A sloping 22 mm tube braces the rear wall of a wheelchair platform, and needs joining to the deck along its length. The tube's underside leaves the deck 640 mm ahead of the wall, rises at 15 degrees and reaches the wall 171 mm up. The wall is square to the deck.

In use the tube carries about 1.1 kN along its axis, and chairs may knock it sideways. The deck gets wet. Make 300 a year, for both sides of the machine.

The gap to fill is a long triangle, so the piece is a flat 1.5 mm sheet of DC01, laser-cut and welded along tube, deck and wall. It turns tube and deck into one deep section. The tube doesn't need it against bowing under its axial load: 665 mm long and with a 1.2 mm wall, in mild steel, it would buckle only at about 10 kN, even with hinged ends.

It starts 610 mm ahead of the wall, where the gap is 8 mm high. Further forward the point would be too thin to weld cleanly. A slot 18 mm high runs parallel to the tube for about 300 mm and takes out about 60 g. The lower edge rises clear of the deck between 360 and 55 mm from the wall, up to 28 mm. Being flat, the same piece fits either side.

The model, in CadQuery:

```python
"""Brace web."""

import math
import cadquery as cq


def slope(angle):
    return math.tan(math.radians(angle))


BRACE_FOOT_X = -640
BRACE_ANGLE = 15
WEB_T = 1.5
WEB_SLOT_X = (-372, -80)
WEB_SLOT_DROP = (42, 60)


def under_brace(x, drop=0):
    return (x, (x - BRACE_FOOT_X) * slope(BRACE_ANGLE) - drop)


slot = (
    cq.Workplane("XZ")
    .polyline([under_brace(x, drop) for drop, way in zip(WEB_SLOT_DROP, (1, -1)) for x in WEB_SLOT_X[::way]])
    .close()
    .extrude(WEB_T, both=True)
    .edges("|Y")
    .fillet(3)
)

web = (
    cq.Workplane("XZ")
    .polyline([under_brace(-610), (-610, 0), (-360, 0), (-70, 28), (-55, 0), (0, 0), under_brace(0)])
    .close()
    .extrude(WEB_T / 2, both=True)
    .edges("|Y")
    .edges(cq.selectors.NearestToPointSelector((-70, 0, 28)))
    .fillet(6)
    .cut(slot)
)

result = web
```
